On a ball screw's journal, a bearing pair's inner rings are clamped through a loose collar. The part wanted here does the clamping, and must not work loose at 3,000 rpm with frequent reversals.

- Journal: M10 × 1, with 11.5 mm of thread beyond the collar's face.
- Collar: 14.5 mm outside, 10 mm bore. It stands 0.5 mm proud of a fixed boss that has a 17 mm hole; the part must not rub on the boss.
- Thrust up to 1,080 N, besides the clamping force.
- A shaft coupling begins 15.5 mm from the collar's face.
- Radial room: 25 mm from the axis. Tools reach it through windows above and at the sides.
- It must come off again for bearing changes without harm to the journal's thread.
- Quantity: 500 a year, for indoor machines.

A second nut of the same length would need 16 mm of thread, and there are 11.5, so one nut carries its own lock: an M3 set screw through one flat, with a brass tip that grips the journal without marking its thread.

The nut is 8 mm long, eight turns of thread. Its body is 19 mm round with four flats, 16 mm across. An open spanner holds it from above, and the set screw points up to the same window as the spanner. From flat to thread there are 3 mm of metal, the length of the short set screw.

It is turned from C45. Thread and clamping face are cut in one chucking, so that the face runs square and does not tilt the rings. Flats and cross hole follow on the mill, and the burr in the thread is chased out by hand. The face covers the whole collar. Nickel plating keeps off rust.

The part in build123d (millimetres):

```python
"""Lock nut. Z runs along the journal, with the clamping face at Z = 8; Y points up."""

from build123d import *

LEAD_IN = 0.5  # chamfer on both rims
JOURNAL_D = 10
LOCK_NUT_D, LOCK_NUT_FLATS, LOCK_NUT_L = 19, 16, 8
UP = (Align.CENTER, Align.CENTER, Align.MIN)
DOWN = (Align.CENTER, Align.CENTER, Align.MAX)


def drilled(d, deep):
    Cylinder(d / 2, deep, align=DOWN, mode=Mode.SUBTRACT)


with BuildPart() as nut:
    Cylinder(LOCK_NUT_D / 2, LOCK_NUT_L, align=UP)
    chamfer(nut.edges().filter_by(GeomType.CIRCLE), LEAD_IN)
    Box(LOCK_NUT_FLATS, LOCK_NUT_FLATS, LOCK_NUT_L, align=UP, mode=Mode.INTERSECT)
    Hole(JOURNAL_D / 2)  # M10 x 1
    with Locations(Plane((0, LOCK_NUT_FLATS / 2, LOCK_NUT_L / 2), z_dir=(0, 1, 0))):
        drilled(3, LOCK_NUT_FLATS / 2)  # M3

result = nut.part
```
